Growers empty the sprayer's tank through a PVC ball valve inside the loop of the left track, and this piece holds the valve on the track's beam. The beam is 50 mm high and 60 mm wide, with two M5 tapped holes in its outer face, 40 mm apart and 24 mm below its top edge; the valve's body, 44 mm across with a G3/4 thread, has to lie inboard above the beam, and a spout, 62 mm long, screws into it from outside and clamps the piece between them. A boot may kick the spout from any side with 500 N; mud, spray and daily washing reach it, and 300 are needed a year.

The valve has to sit just above the beam, so a flat plate screwed to the beam's side and standing up past its top is enough. It is S235, laser-cut, 82 × 112 mm and 4 mm thick, and painted.

The valve's hole is centred 25 mm above the beam's top, which leaves 3 mm under the 44 mm body. At 27 mm it just passes the G3/4 thread, so the valve and the spout's shoulder clamp the plate from both sides. Two 5.5 mm holes take the M5 screws.

The worst kick comes down on the spout's end and bends the plate at its screw holes: 500 × 62 = 31,000 N mm on a section modulus of 71 × 4² / 6 = 189 mm³, or 164 MPa. At 3 mm it would be 291 MPa, past the yield of 235.

The model, in CadQuery:

```python
"""Valve plate: x runs along the beam, y up and z outward from the beam's side.

The origin is the plate's middle, 12 mm above the beam's top edge.
DRAIN_Z and VALVE_PLATE_Z are the heights of the valve's hole and of that middle above the ground.
"""

import cadquery as cq

DRAIN_Z = 236
VALVE_PLATE, VALVE_PLATE_Z, VALVE_SCREWS = (82, 112, 4), 223, [(-20, -36), (20, -36)]

w, h, t = VALVE_PLATE

result = (
    cq.Workplane("XY")
    .rect(w, h)
    .extrude(t)
    .edges("|Z")
    .fillet(2)
    .cut(cq.Workplane("XY").center(0, DRAIN_Z - VALVE_PLATE_Z).circle(27 / 2).extrude(t))
    .cut(cq.Workplane("XY").pushPoints(VALVE_SCREWS).circle(5.5 / 2).extrude(t))
)
```
